Seven pivots in a small gripper need a plain bearing, 7,000 a year in all.

At each one an aluminium arm, 2 mm thick with a reamed 4.8 mm hole, swings up to 78° round an M3 screw or stud. That fastener is tightened hard, and the arm must still turn freely. Take the arm's underside as datum. Below it stands a round spacer, 6 mm outside, whose top is 1 mm down. Above, another piece, a washer or, at two of the pivots, the screw's own head, 5.6 mm across, is clamped onto your part.

A jammed finger can load a pivot with 540 N sideways. The pivots run dry, in classrooms, and nobody will oil them. Nothing may stand out more than 4 mm from the screw's axis.

The bush must carry the screw's clamping force itself, so that none of it reaches the arm. Its journal is 2.2 mm long for a 2 mm arm, which leaves 0.2 mm of end play however hard the screw is turned.

Brass C360 cuts cleanly, so the bush is turned from bar, parted off and nickel plated. How the plating wears when it runs dry is to be tested.

The journal is 4.74 mm across, 0.06 less than the hole. Under 540 N the pressure is 540 / (4.74 × 2) = 57 MPa, which brass stands for the rare jam. The 3.1 mm bore fits closely on M3 and leaves a wall of 0.8 mm, backed by the screw.

A flange 7 mm across and 1 mm thick fills the gap to the spacer and gives the arm a face to slide on. A 0.2 mm chamfer leads the journal into the hole.

The model, in CadQuery:

```python
"""Pivot bush. The arm lies on the flange at z = 0; the journal is longer than the arm is thick, so the screw leaves it free."""

import cadquery as cq

PIVOT_HOLE = 4.8
BUSH_D, BUSH_JOURNAL, BUSH_FLANGE, BUSH_LIP, BUSH_BORE, BUSH_LEAD = PIVOT_HOLE - 0.06, 2.2, 7, 1, 3.1, 0.2

journal = BUSH_D / 2
bush = (
    cq.Workplane("XZ")
    .polyline([
        (BUSH_BORE / 2, -BUSH_LIP),
        (BUSH_FLANGE / 2, -BUSH_LIP),
        (BUSH_FLANGE / 2, 0),
        (journal, 0),
        (journal, BUSH_JOURNAL - BUSH_LEAD),
        (journal - BUSH_LEAD, BUSH_JOURNAL),
        (BUSH_BORE / 2, BUSH_JOURNAL),
    ])
    .close()
    .revolve(360, (0, 0, 0), (0, 1, 0))
)

result = bush
```
